We need a soft adaptive fin-ray finger for an apple gripper, three to a gripper and 3,000 a year. It must wrap round fruit of 64 to 74 mm and give up to 12 mm without damage, at up to 26 N. The datum is the midpoint between two clamp screws, 7 mm apart, at 41.3 mm from the gripper's axis when a 72 mm apple is just touched. The apple's widest line is then 27 mm lower. A metal clamp fits inside the finger's root, with legs that taper 9° a side from 20.7 mm over their outsides, 6.7 above the datum, to 17.4 at 3.6 below. Each leg has a slit 1.3 mm wide, 4.1 above the datum, to hold the finger. The root has 18 mm between two flat plates. The whole root leans 9°, its lower end outward from the gripper's axis. It touches food and gets wiped clean.

Two bands joined by ribs bend toward a load, so the finger wraps itself round the fruit. TPU is tough enough for thin hinges, and 3,000 a year suit a mould.

The back band is 2 mm thick just below the clamp and thins to 1.55 at the tip; the gripping band is 1.6. Of five ribs, the upper four are 1.4 mm thick and thin to 1 mm at their ends, so they hinge there; the lowest is 1 mm throughout. A sixth rib, 1.3 mm, sits in the clamp's slits and holds the finger without glue.

I mould it with a curl: the gripping face has a 52 mm radius, and the tip sits 6 mm further in than the hollow, so it reaches under the apple at light force. In return, the mouth is narrower than with a straight finger.

The width falls from 18 mm at the root to 11.8 at the tip. The mould parts at mid-width, with 0.6° of draft each way, which also thins the root rib to 1.1 mm at its edges and leads it into the slits. Dimples 0.25 mm deep roughen the grip; the soft band slips off the pips that form them.

The part in CadQuery (millimetres):

```python
"""Finger. x is outward, y runs down the finger, z across its width; the origin lies between the clamp screws, at mid-width.

The axes lean with the root: y points 9° outward of straight down.
"""

import cadquery as cq
from math import acos, atan2, cos, radians, sin, tan

DRAFT = 0.6
HALF_ANGLE = 9
CLAMP_L = 20.7
CLAMP_TOP, CLAMP_END = -6.7, 3.6
SLIT_W = 1.3
SLIT_Y = -4.1
FINGER_BASE, ROOT_W, TIP_W = 26, 18, 11.8
BACK_T, GRIP_T = 2, 1.6
BACK_R, GRIP_R, GRIP_STRAIGHT = 80, 52, 9
TIP_R, TIP_CELL_R, CELL_R, BAND_ROUND = 2.4, 0.8, 0.4, 0.6
RIB_T, HINGE_T, HINGE_RUN = 1.4, 1, 0.8
ROOT_RIB_T = SLIT_W  # its draft leads it into the clamp's slits, which lean with the legs and pinch its ends
RIBS = [(-0.2, 6, 0, 11), (-1.1, 16.5, 2, 8), (-3.3, 26.6, 5, 5), (-7.3, 35.5, 9, 2), (-13.1, 43.8, 20, 0)]
DIMPLE_R, DIMPLE_DEPTH, DIMPLE_PITCH, DIMPLE_ROWS = 1.2, 0.25, 3, 19


def polar(r, angle):
    return r * cos(radians(angle)), r * sin(radians(angle))


def lean(height):
    return height * tan(radians(DRAFT))


def clamp_half(y):
    """Half the clamp's width at y."""
    return CLAMP_L / 2 - (y - CLAMP_TOP) * tan(radians(HALF_ANGLE))


BACK_START = cq.Vector(clamp_half(CLAMP_END) + BACK_T, CLAMP_END)
BACK_NORMAL = cq.Vector(*polar(1, HALF_ANGLE))
BACK_CENTRE = BACK_START - BACK_NORMAL * BACK_R
GRIP_START = cq.Vector(-clamp_half(GRIP_STRAIGHT) - GRIP_T, GRIP_STRAIGHT)
GRIP_NORMAL = cq.Vector(*polar(1, -HALF_ANGLE))
GRIP_CENTRE = GRIP_START - GRIP_NORMAL * GRIP_R


def tip_centre(back_centre, grip_r, r):
    """Of a round that touches the back arc and the grip arc."""
    a, b, way = BACK_R - r, grip_r + r, GRIP_CENTRE - back_centre
    angle = atan2(way.y, way.x) - acos((a * a + way.Length**2 - b * b) / (2 * a * way.Length))
    return back_centre + cq.Vector(cos(angle), sin(angle)) * a


def arc(centre, start, end):
    """The short way round the centre."""
    middle = ((start + end) * 0.5 - centre).normalized()
    return cq.Edge.makeThreePointArc(start, centre + middle * (start - centre).Length, end)


def bands(back_in, grip_in, r):
    """Down the back band, round the tip and up the grip band, so far inside their outer faces."""
    back_centre, grip_r = BACK_CENTRE - BACK_NORMAL * back_in, GRIP_R + grip_in
    centre = tip_centre(back_centre, grip_r, r)
    back_end = centre + (centre - back_centre).normalized() * r
    grip_end = centre + (GRIP_CENTRE - centre).normalized() * r
    back = arc(back_centre, BACK_START - BACK_NORMAL * back_in, back_end)
    tip = arc(centre, back_end, grip_end)
    return back, tip, arc(GRIP_CENTRE, grip_end, GRIP_START + GRIP_NORMAL * grip_in)


TIP_Y = tip_centre(BACK_CENTRE, GRIP_R, TIP_R).y + TIP_R


def finger_half_width(y):
    return (ROOT_W - (ROOT_W - TIP_W) * (y - SLIT_Y) / (TIP_Y - SLIT_Y)) / 2


def finger_outline(inset):
    """The bands thicken toward their lips."""
    back, tip, grip = bands(inset, inset, TIP_R - inset)
    grip_corner = cq.Vector(inset - FINGER_BASE / 2, CLAMP_TOP + inset)
    back_corner = cq.Vector(FINGER_BASE / 2 - inset, CLAMP_TOP + inset)
    grip_lip = cq.Edge.makeTangentArc(grip.endPoint(), grip.tangentAt(1), grip_corner)
    back_lip = cq.Edge.makeTangentArc(back.startPoint(), back.tangentAt(0) * -1, back_corner)
    top = cq.Edge.makeLine(grip_corner, back_corner)
    outline = cq.Wire.assembleEdges([back, tip, grip, grip_lip, top, back_lip])
    return outline, cq.Wire.assembleEdges([grip, grip_lip])


def rib(x, y, tilt, half):
    """A face from half its corners; the other half lies opposite."""
    points = [cq.Vector(a, b) for a, b in half] + [cq.Vector(-a, -b) for a, b in half]
    face = cq.Face.makeFromWires(cq.Wire.makePolygon(points, close=True))
    return face.moved(cq.Location((x, y, 0), (0, 0, 1), tilt))


def finger_cells():
    over = CLAMP_TOP - 2
    back, tip, grip = bands(BACK_T, GRIP_T, TIP_CELL_R)
    top = cq.Wire.makePolygon(
        [grip.endPoint(), cq.Vector(-clamp_half(over), over), cq.Vector(clamp_half(over), over), back.startPoint()]
    )
    inside = cq.Face.makeFromWires(cq.Wire.assembleEdges([back, tip, grip, *top.Edges()]))
    corners = [v.Center() for v in inside.Vertices()]

    ribs = [rib(0, SLIT_Y, 0, [(FINGER_BASE, -ROOT_RIB_T / 2), (FINGER_BASE, ROOT_RIB_T / 2)])]
    for x, y, tilt, _ in RIBS:
        ribs.append(rib(x, y, tilt, [(FINGER_BASE, -HINGE_T / 2), (FINGER_BASE, HINGE_T / 2)]))
    cells = [
        cell.fillet2D(CELL_R, [v for v in cell.Vertices() if v.Center() not in corners])
        for cell in inside.cut(*ribs).Faces()
    ]

    middles = []
    for x, y, tilt, middle in RIBS[:-1]:
        half = [(middle / 2, -RIB_T / 2), (middle / 2 + HINGE_RUN, -HINGE_T / 2), (middle / 2 + HINGE_RUN, HINGE_T / 2), (middle / 2, RIB_T / 2)]
        middles.append(rib(x, y, tilt, half))
    return cq.Compound.makeCompound(cells).cut(*middles).Faces()


def drafted(cell, height):
    """The cell widens as it rises."""
    wire = cell.outerWire()
    wide = wire.offset2D(lean(height), "intersection")[0]
    return cq.Solid.makeLoft([wire, wide.moved(cq.Location((0, 0, height)))])


def dimple_centres():
    face = finger_outline(0)[1]
    rows = [row * DIMPLE_PITCH / face.Length() for row in range(1, DIMPLE_ROWS + 1)]
    rows = rows if face.positionAt(0).y < face.positionAt(1).y else [1 - t for t in rows]
    centres = []
    for t in rows:
        along = face.tangentAt(t)
        normal = min(cq.Vector(-along.y, along.x), cq.Vector(along.y, -along.x), key=lambda n: n.x)
        centres.append(face.positionAt(t) + normal * (DIMPLE_R - DIMPLE_DEPTH))
    return [(c.x, c.y, k * finger_half_width(c.y) / 5) for c in centres for k in (1, 3)]


high = ROOT_W / 2 + 0.5
outlines = [finger_outline(lean(z))[0].moved(cq.Location((0, 0, z))) for z in (0, high)]
side = cq.Plane(origin=(0, SLIT_Y, ROOT_W / 2), xDir=(1, 0, 0), normal=(0, (ROOT_W - TIP_W) / 2, TIP_Y - SLIT_Y))

finger = cq.Workplane(obj=cq.Solid.makeLoft(outlines, True))
finger = finger.cut(cq.Workplane(side).rect(4 * TIP_Y, 4 * TIP_Y).extrude(2 * high))
finger = finger.faces(">Z").edges("not <Y").fillet(BAND_ROUND)
finger = finger.cut(cq.Compound.makeCompound([drafted(cell, high) for cell in finger_cells()]))
finger = finger.cut(cq.Workplane("XY").pushPoints(dimple_centres()).sphere(DIMPLE_R, combine=False))

result = finger.mirror("XY", union=True)
```
